Seven posts hold the guide rails round a turntable, outside its cabinet. I need one part that carries them all from the cabinet's deck, a 1.5 mm sheet 400 mm square.

From the table's axis, with 0° away from the conveyor, the posts stand at 267.5 mm, at 0, 56, 124, 165.4, 194.6, 236 and 304°. Each is 20 mm thick with an M8 thread in its foot. M6 studs rise from the deck on a 175 mm circle at 30, 150, 210 and 330°, above a stiff beam; their weld flanges are 7.5 mm across.

The posts must be centred on the bearing housing's 148 mm flange in the middle. The O-ring under its edge (143 x 3 mm) needs a wall round it.

Jars can push a rail with 40 N, 155 mm above a post's foot. It gets spills. Volume is 300 a year, and weight counts.

Seven arms on one ring tie all the posts together, and lead a push to the studs over the beam instead of into the thin deck. The ring's bore is 148.4 mm. It centres on the housing's flange with 0.2 mm all round, and also backs up the O-ring.

I cut it from 8 mm aluminium 6061-T6. The push acts 159 mm above the middle of an arm: 40 × 159 = 6.4 N m. An arm is 38 mm wide, and 29 mm remain beside the 9 mm bolt hole, so the stress there is 6,360 / 309 = 21 MPa. The part weighs 1.4 kg, where steel would be 4 kg.

The post bolts go in from below, as the arm ends lie outside the deck. The stud holes are 8 mm, so the studs' weld flanges don't lift the ring.

It is laser-cut, drilled in a jig that centres in the bore, and anodised.

The model, in CadQuery:

```python
"""Arm ring. Seven arms on one ring, which lead a push on a post to the walls and the cross member, past the thin deck."""

import math
import cadquery as cq

RAIL_ID = 515
RAIL_T = 2
ENTRY_W = 115  # between the rails' ends: passes a 110 mm container
POST_D = 20
POST_FLAT = 8
CORNER_POST_ANGLE = 56
ARM_W, ARM_NOSE = 38, 17  # the round end reaches so far beyond the post's axis
ARM_T, ARM_ROOT_R = 8, 8
ARM_RING_D, ARM_RING_PLAY = 210, 0.4  # the ring that joins the arms; its bore centres the bearing housing
ARM_CIRCLE, ARM_STUD_ANGLES = 175, (30, 150, 210, 330)  # all over the cross member
HOUSING_FLANGE_D = 148
DECK_STUD_HOLE = 8
CLEAR = {4: 4.5, 5: 5.5, 6: 6.6, 8: 9}  # ISO 273
POST_R = RAIL_ID / 2 + RAIL_T + POST_FLAT
ENTRY_POST_Y = (ENTRY_W + POST_D) / 2
ENTRY_POST_ANGLE = math.degrees(math.asin(ENTRY_POST_Y / POST_R))
ENTRY_ANGLES = (180 + ENTRY_POST_ANGLE, 180 - ENTRY_POST_ANGLE)  # front, rear
POST_ANGLES = (CORNER_POST_ANGLE, 180 - CORNER_POST_ANGLE, 180 + CORNER_POST_ANGLE, 360 - CORNER_POST_ANGLE, 0, *ENTRY_ANGLES)


def polar(radius, angle):
    return radius * math.cos(math.radians(angle)), radius * math.sin(math.radians(angle))


ARM_HOLES = [polar(ARM_CIRCLE / 2, a) for a in ARM_STUD_ANGLES]
POST_HOLES = [polar(POST_R, a) for a in POST_ANGLES]

reach = POST_R + ARM_NOSE
arm = cq.Workplane("XY").center(reach / 2, 0).slot2D(reach, ARM_W).extrude(ARM_T)

arms = cq.Workplane("XY").circle(ARM_RING_D / 2).extrude(ARM_T)
for a in POST_ANGLES:
    arms = arms.union(arm.rotate((0, 0, 0), (0, 0, 1), a))

# the corners between the arms and the ring
arms = (
    arms.edges("|Z")
    .filter(lambda e: math.hypot(e.Center().x, e.Center().y) < ARM_RING_D / 2 + 1)
    .fillet(ARM_ROOT_R)
)

arms = (
    arms.faces(">Z")
    .workplane(origin=(0, 0, 0))
    .hole(HOUSING_FLANGE_D + ARM_RING_PLAY)
    .pushPoints(POST_HOLES)
    .hole(CLEAR[8])
    .pushPoints(ARM_HOLES)
    .hole(DECK_STUD_HOLE)
)

result = arms
```
